- Job: hold a staple gun's handle closed, and stay put in either setting.
- Datum: the thumb button's centre when locked, on the tool's centre plane. The slide runs 7 mm, up and rearward at 30° to lock.
- Guides: a groove in each side shell, 6.3 mm wide, from 8.6 mm before the datum to 16 mm beyond it along the slide. The floor on the button side is 8 mm from the centre plane. The two grooves' rims stand 4.4 mm apart.
- Handle: a steel wall 1.8 to 3.3 mm behind the datum has an eye 4.8 mm wide, its lower edge 17.5 mm above the datum. It pulls up with about 5 N.
- The way up to the eye is a roof slot 4.6 mm wide.
- Button: a 3.6 mm square stem, 0.8 to 4.4 mm along the slide, passes right through and snaps behind the far face, 7.7 mm from the centre plane.
- Fixed post for the click: 6.3 mm across, 12 mm along the slide and 9.2 mm below its line.
- Dry dust, no oiling by the user; 100,000 a year.

Sliding without oil and a built-in spring both point to acetal, injection moulded and parted on the middle plane.

The body is 4 mm thick, which passes the 4.4 mm between the grooves' rims, the 4.6 mm roof slot and the 4.8 mm eye. Its hook rises 23 mm. The hook's underside slopes at the slide's own 30°, so it slips over the eye's lower edge without lifting the handle, and its top is a lead-in.

Guides 6 mm wide and 17.6 mm long stand out to 7.6 mm on both sides and keep the hook from tipping. They are cored out to leave walls of about 1.4 mm and a thin web, so they don't sink in moulding. An opening, 3.86 mm square at the faces, takes the button's stem with 0.13 mm of play on each side there.

The click is an arm 1.8 mm thick and 3 mm wide, cut free of the body by a 1.2 mm gap under the guides. Its bump rides about 0.9 mm up over the post and rests 3.5 mm to either side of it.

The part in CadQuery (millimetres):

```python
"""Lock catch, from the locked button's centre, with X along the slide. In the tool it is tipped 30 degrees, so that X points up and rearward."""

from math import tan
import cadquery as cq

LOCK_ANGLE = 30
STEM_S = (0.8, 4.4)
STEM_V = 1.8
CATCH_T, CATCH_Y, CATCH_PEGS, CATCH_PEG_D = 4, 7.6, (1.4, 13), 6
CATCH = [(-2.7, 4.4, 1), (-2.7, -1, 1), (-0.5, -3.2, 1), (1.5, -3.2), (1.5, -6, 1.5), (12.9, -6), (14.2, -6.95, 0.5), (16.8, -6.95, 0.5), (18.1, -6),
         (18.1, -4.2, 0.5), (4, -4.2, 0.6), (4, -2.8, 0.6), (11, -2.8), (11, 4.4, 1)]  # with its detent arm
HOOK = [(-5, 0, 1), (1.2, 0), (1.2, 17.2), (7.2, 20.7, 0.4), (1, 23, 1), (-4, 17.5, 2)]  # (x, z) from the locked button; its top is a lead-in
DETENT_ROOT = (4.5, -5.1)
DETENT_W = 3


def shape(corners, start=0):
    """A side-view outline from corners (x, z), each with its radius if it is round, drawn at a distance out on the near side."""
    points, ends = [cq.Vector(*c[:2]) for c in corners], []
    for k, (p, c) in enumerate(zip(points, corners)):
        come, go = (p - points[k - 1]).normalized(), (points[(k + 1) % len(points)] - p).normalized()
        reach = c[2] * tan(come.getAngle(go) / 2) if len(c) > 2 else 0
        ends.append((p - come * reach, p + go * reach, reach > 0))
    outline = cq.Workplane("XZ").workplane(offset=start).moveTo(ends[-1][1].x, ends[-1][1].y)
    for arrive, leave, is_round in ends:
        outline = outline.lineTo(arrive.x, arrive.y)
        if is_round:
            outline = outline.tangentArcPoint((leave.x, leave.y), relative=False)
    return outline.close()


def oblong(start, x0, x1, z0, z1, *r):
    return shape([(x0, z0, *r), (x1, z0, *r), (x1, z1, *r), (x0, z1, *r)], start)


(first, second), (s0, s1) = CATCH_PEGS, STEM_S

detent_relief = oblong(CATCH_T / 2, DETENT_ROOT[0] + 0.5, 20, -8, -3.6).extrude((DETENT_W - CATCH_T) / 2, taper=1)
hook = shape(HOOK).extrude(CATCH_T / 2, taper=1).rotate((0, 0, 0), (0, 1, 0), LOCK_ANGLE)
pegs = (
    cq.Workplane("XZ")
    .moveTo((first + second) / 2, 0)
    .slot2D(second - first + CATCH_PEG_D, CATCH_PEG_D)
    .extrude(CATCH_Y, taper=0.6)
)  # runs in the shells' grooves
pocket = oblong(CATCH_Y, s1 + 1.5, second + 1.3, -1.6, 1.6, 1.2).extrude(0.8 - CATCH_Y, taper=1)
stem_hole = oblong(CATCH_Y, s0 - 0.13, s1 + 0.13, -STEM_V - 0.13, STEM_V + 0.13).extrude(-CATCH_Y, taper=0.5)

half = (
    shape(CATCH)
    .extrude(CATCH_T / 2, taper=1)
    .cut(detent_relief)
    .union(hook)
    .union(pegs)
    .cut(pocket)
    .cut(stem_hole)
)

result = half.mirror("XZ", union=True)
```
